- Floor for two battery packs at the side of a load-carrying multirotor.
- Datum: centre of the bay; x along the rails, y across.
- Two rails, 30 mm wide, run beneath with their centre lines at y ±79 mm. 4.8 mm rivets at x ±170 join tray and rails.
- Packs: 215 mm along x, 198 mm across, 8.1 kg each, centred at x ±110.5. A 5 mm foam mat lies between tray and packs.
- Two straps, 20 mm wide, loop lengthwise round tray and packs at y ±17 and must not wander sideways.
- Hard landing: 10 g with the aircraft empty, 7 g with its rated load.
- Outdoors, dust and wet grass.
- 80 a year, four in each aircraft.

The rails lie under the packs, so most of the load goes straight down into them, and a flat sheet will do. It is 2.28 mm 5052-H32, laser-cut and anodised, with no bends.

Its outline, 436 x 198 mm, matches the two packs with 6 mm between them. The lengthwise straps therefore run straight up the packs' end faces. Each end has a notch 64 mm wide and 7 mm deep, which takes both straps and stops them sliding sideways.

Two windows of 160 x 120 mm save mass. They stay inside the 128 mm gap between the rails, so they take nothing from the sheet where it rests on a rail. Their 20 mm corners avoid sharp notches under shock. The four rivet holes are 4.9 mm. The rivets' heads stand 2 mm high and sink into the mat.

CAD program (build123d, mm):

```python
"""Battery tray."""

from build123d import *

SIDES = (-1, 1)
SHEET = 2.28
RIVET_HOLE = 4.9
INNER_X = 600
RAIL_X = 442
PACK_W = 198
PACK_L = 215
PACK_GAP = 6
BAY_X = (RAIL_X + INNER_X) / 2
BAY_L = 2 * PACK_L + PACK_GAP
TRAY_GAP = 64
TRAY_RIVETS = [(i * 170, j * (INNER_X - BAY_X)) for i in SIDES for j in SIDES]

with BuildPart() as tray:
    with BuildSketch():
        RectangleRounded(BAY_L, PACK_W, 6)
        with GridLocations(BAY_L + 12, 0, 2, 1):
            RectangleRounded(26, TRAY_GAP, 3, mode=Mode.SUBTRACT)  # notches that keep the straps in place
        with GridLocations(PACK_L + PACK_GAP, 0, 2, 1):
            RectangleRounded(160, 120, 20, mode=Mode.SUBTRACT)
        with Locations(*TRAY_RIVETS):
            Circle(RIVET_HOLE / 2, mode=Mode.SUBTRACT)
    extrude(amount=SHEET)

result = tray.part
```
